A sliding camera mast needs a guide in the mouth of its middle tube, for the inner tube to run through. The middle tube is 48 mm outside with a 2.5 mm wall; the inner one is 39 mm, true to 0.15 mm, anodised, with a keyway along it. Twelve millimetres below the mouth, an M5 screw comes in through the outer wall and ends in that keyway. A loose rubber wiper, 1.5 mm thick and 42.8 mm across, must be kept just above the mouth, free to float. When somebody leans on the raised head, the inner tube presses sideways here with about 280 N. It works damp, without regular greasing, from −20 to 50 °C, and 60 a year are enough.

Acetal slides on anodised aluminium without grease and takes up little water. At this number I turn the bush from tube stock.

Cold sets the play. Over 40 K acetal shrinks more than aluminium by about 0.14 mm on this bore, and the tube may be 0.15 mm too thick. A bore of 39.4 mm still leaves 0.1 mm at −20 °C.

The seat is 42.8 mm across and reaches 26 mm into the tube, with a wall of 1.7 mm backed by the metal. Together with the 4 mm flange, less the wiper's groove, it guides over 28 mm: 280 N on 39 × 28 mm are 0.26 MPa.

The 47 mm flange rests on the tube's rim. It hides a groove 1.85 mm high and 44.6 mm across, in which the wiper floats and follows the inner tube.

A 5.2 mm hole, 12 mm down, lets the M5 screw through to the keyway. So that screw also keeps the bush from lifting out or turning.

CAD program (OpenSCAD, mm):

```openscad
// Middle bush.

$fn = 96;

MIDDLE_D = 48;
INNER_D = 39;
TUBE_WALL = 2.5;
BUSH_FLANGE_T = 4;
BUSH_L = 26;
SLIDE_PLAY = 0.4;  // at -20 C, on the thickest tube, 0.1 of it is left
WIPER_ROOM = 2.8;
WIPER_GROOVE_Z = [1, 2.85];  // the wiper fills two thirds of its groove
KEY_DROP = 12;
PIN_HOLE = 5.2;
KEY_ANGLE = 90;

// Cylinder along z.
module post(d, z0, z1) {
    translate([0, 0, z0]) cylinder(d = d, h = z1 - z0);
}

// A hole from radius r towards the axis.
module radial_hole(d, r, depth, z, angle) {
    rotate([0, 0, angle])
        translate([r, 0, z])
            rotate([0, -90, 0])
                cylinder(d = d, h = depth);
}

// Lines a tube's mouth from z = 0 down; a groove in its flange holds the wiper.
module bush_body(outside, inside) {
    seat = outside / 2 - TUBE_WALL - 0.1;
    bore = (inside + SLIDE_PLAY) / 2;
    flange = (outside - 1) / 2;
    rotate_extrude()
        polygon([
            [bore, -BUSH_L + 0.4],
            [bore + 0.4, -BUSH_L],
            [seat - 0.6, -BUSH_L],
            [seat, -BUSH_L + 0.6],
            [seat, 0],
            [flange, 0],
            [flange, BUSH_FLANGE_T - 1],
            [flange - 1, BUSH_FLANGE_T],
            [bore, BUSH_FLANGE_T]
        ]);
}

difference() {
    bush_body(MIDDLE_D, INNER_D);
    post(INNER_D + 2 * WIPER_ROOM, WIPER_GROOVE_Z[0], WIPER_GROOVE_Z[1]);
    radial_hole(PIN_HOLE, MIDDLE_D / 2, 8, -KEY_DROP, KEY_ANGLE);
}
```
